Front end of an outer-rotor motor: it ties the shaft, the magnet shell and a camera cradle together. 300 a year.

Datum: the cradle's seating plane and the axis; depths run rearward.
- Cradle: flat face, four M3 screws on a 36 mm circle at 45°, reaching 4.5 mm in; 2 mm dowel 19 mm below the axis
- Shaft: 17.55 mm press seat, with a 22 mm head in front of the seating plane
- Shell: 60 mm outside, bore 57.4 H8, front edge at depth 7.5; bonded, clocked by a 2 mm radial dowel at the bottom, depth 8.7
- Magnet ring in the shell starts at depth 10.5
- Fixed hub and bearing end at depth 5.5; coils end at depth 8.2, within 47.6 mm diameter
- Loads: 14 N m tilting from the cradle, 8.5 N m about the axis into the shell

A cap that joins three round parts is best turned, with the skirt and shaft seat cut in one chucking so that the magnets run true to the shaft. 6061-T6 keeps the rotor light.

The web is 4.8 mm thick at the centre, which takes the M3 screws' full 4.5 mm and leaves 0.7 mm to the fixed hub. The 17.5 mm seat is 0.05 under the shaft. It is short for 14 N m, so the shaft's head backs the front face and shares the tilting; this joint should be load-tested.

The skirt is 57.36 mm across and enters the shell by 3 mm, up to the magnet ring. Its bond of about 430 mm² carries 8.5 N m / 28.7 mm = 296 N, or 0.7 MPa. Its 51.5 mm bore clears the coils by 2 mm. A raised 46 mm face, 1 mm high, seats the cradle, and the rim is bevelled.

The part in FreeCAD (millimetres):

```python
"""Rotor cap. z runs forward from the skirt's rear end, so the cradle's seating plane lies at z = 10.5; -y is down.

Sizes ending in _X are stations along the motor's axis, also running forward, with the seating plane at 44: a depth is 44 less the station.
"""

import math
import FreeCAD as App
import Part
from FreeCAD import Vector

LEAD_IN = 0.4
M3 = (3, 0.5, 2.5)
PIN_IN = 3
PIN_SEAT_D = 2.05
PILOT_D = 46
MOTOR_D, MOTOR_BEVEL = 60, (3, 1.5)  # the bevel's radial and axial size
CAP_X = 36.5
CAP_FACE_X = 43
CRADLE_X = 44
BOND = 0.04  # play of a bonded seat
STATOR_X = 23.5
STATOR_L = 10
SHELL_ID = 57.4
SKIRT_X, SKIRT_ID, WEB_X = STATOR_X + STATOR_L, 51.5, 39.2
SHELL_PIN_L = 4
SHELL_PIN_X = 35.3
SHAFT_SEAT_D = 17.5
CRADLE_SCREW_R, CRADLE_PIN_R = 18, 19


def square(radius):
    """Four places on a circle, at 45 degrees to the axes."""
    a = radius * math.sqrt(0.5)
    return [(x, y) for x in (-a, a) for y in (-a, a)]


def bore(point, d, depth, direction=Vector(0, 0, -1)):
    """A flat-bottomed hole from a point, down unless a direction is given."""
    return Part.makeCylinder(d / 2, depth, point, direction)


def turned(outside, inside):
    """A half section of (diameter, z) corners, to revolve about z."""
    points = [Vector(d / 2, 0, z) for d, z in (*outside, *inside)]
    return Part.Face(Part.makePolygon(points + points[:1]))


def rotor_cap_section():
    r, a = MOTOR_BEVEL
    skirt, c = SHELL_ID - BOND, LEAD_IN
    outside = [(skirt - 2 * c, SKIRT_X), (skirt, SKIRT_X + c), (skirt, CAP_X), (MOTOR_D - 0.4, CAP_X), (MOTOR_D, CAP_X + 0.2), (MOTOR_D, CAP_FACE_X - a),
               (MOTOR_D - 2 * r, CAP_FACE_X), (PILOT_D, CAP_FACE_X), (PILOT_D, CRADLE_X)]
    inside = [(SHAFT_SEAT_D + 2 * c, CRADLE_X), (SHAFT_SEAT_D, CRADLE_X - c), (SHAFT_SEAT_D, WEB_X), (SKIRT_ID, WEB_X), (SKIRT_ID, SKIRT_X)]
    return [[(d, x - SKIRT_X) for d, x in side] for side in (outside, inside)]


top = CRADLE_X - SKIRT_X
cap = turned(*rotor_cap_section()).revolve(Vector(0, 0, 0), Vector(0, 0, 1), 360)

# the screw holes run right through the web, into the open skirt
holes = [bore(Vector(x, y, top), M3[0], top) for x, y in square(CRADLE_SCREW_R)]
holes.append(bore(Vector(0, -CRADLE_PIN_R, top), PIN_SEAT_D, PIN_IN))
holes.append(bore(Vector(0, -SHELL_ID / 2, SHELL_PIN_X - SKIRT_X), PIN_SEAT_D, SHELL_PIN_L, Vector(0, 1, 0)))

result = cap.cut(holes)
Part.show(result)
```
